- Upright handle by which an operator pushes and steers a hanging load, for hours at a time, with or without gloves. Two per machine, 300 a year.
- It stands on a flat steel plate. Datum: the plate's top and the axis of an M8 stud welded there. The stud is 30 mm long and has a flange 9 mm across and 1 mm high at its foot.
- The plate's edge is 23 mm from the axis. A hand lever's valve starts 30 mm from the axis on one side, and its lever stands alongside, to be squeezed together with the handle.
- Load: a shove of 250 N at the middle of the hand, from any side.
- Dusty hall, sweat and cleaning agents.

A steel stud and a sideways shove decide the foot. The handle is 126 mm long, so the hand's middle is 63 mm up. The foot is 40 mm across with a 0.5 mm chamfer below, and it tips about the edge of its flat, 19.5 mm from the stud's axis: 250 × 63 / 19.5 = 810 N on the thread. It also stays inside the plate's edge.

I turn it from acetal bar, which is tough, warm to the hand and unharmed by sweat. At 300 a year a mould isn't needed, and the shape is round anyway.

The M8 thread is 32 mm deep, so the 30 mm stud never bottoms. About 28 mm engages; with half of the thread's cylinder counted, the shear is some 2 MPa. A recess 9.5 mm wide and 2 mm deep clears the stud's flange, so the foot sits flat.

The hand holds a slight barrel, 33 mm in the middle and 29 mm at both ends. Foot and 37 mm head keep it from sliding off, and the top edge is chamfered.

The model, in CadQuery:

```python
"""Grip."""

import cadquery as cq

PITCH = {4: 0.7, 5: 0.8, 6: 1, 8: 1.25, 10: 1.5, 12: 1.75, 16: 2, 20: 2.5}  # ISO metric coarse
GRIP_L = 126


def tapped(body, d, depth, pitch=None):
    """Blind threads, each with its core drilled three pitches deeper."""
    pitch = pitch or PITCH[d]
    return (
        body.faces("<Z").workplane(origin=(0, 0, 0)).hole(d, depth)
        .faces("<Z").workplane(origin=(0, 0, 0)).hole(round(d - pitch, 1), depth + 3 * pitch)
    )


grip = (
    cq.Workplane("XZ")
    .polyline([
        (0, 0),
        (40 / 2 - 0.5, 0),
        (40 / 2, 0.5),
        (40 / 2, 6),
        (29 / 2, 14),
        (33 / 2, GRIP_L / 2),
        (29 / 2, GRIP_L - 22),
        (37 / 2, GRIP_L - 12),
        (37 / 2, GRIP_L - 3),
        (37 / 2 - 3, GRIP_L),
        (0, GRIP_L),
    ])
    .close()
    .revolve(360, (0, 0, 0), (0, 1, 0))
)
grip = tapped(grip, 8, 32)
grip = grip.faces("<Z").workplane(origin=(0, 0, 0)).hole(9.5, 2)  # clears the stud's flange

result = grip
```
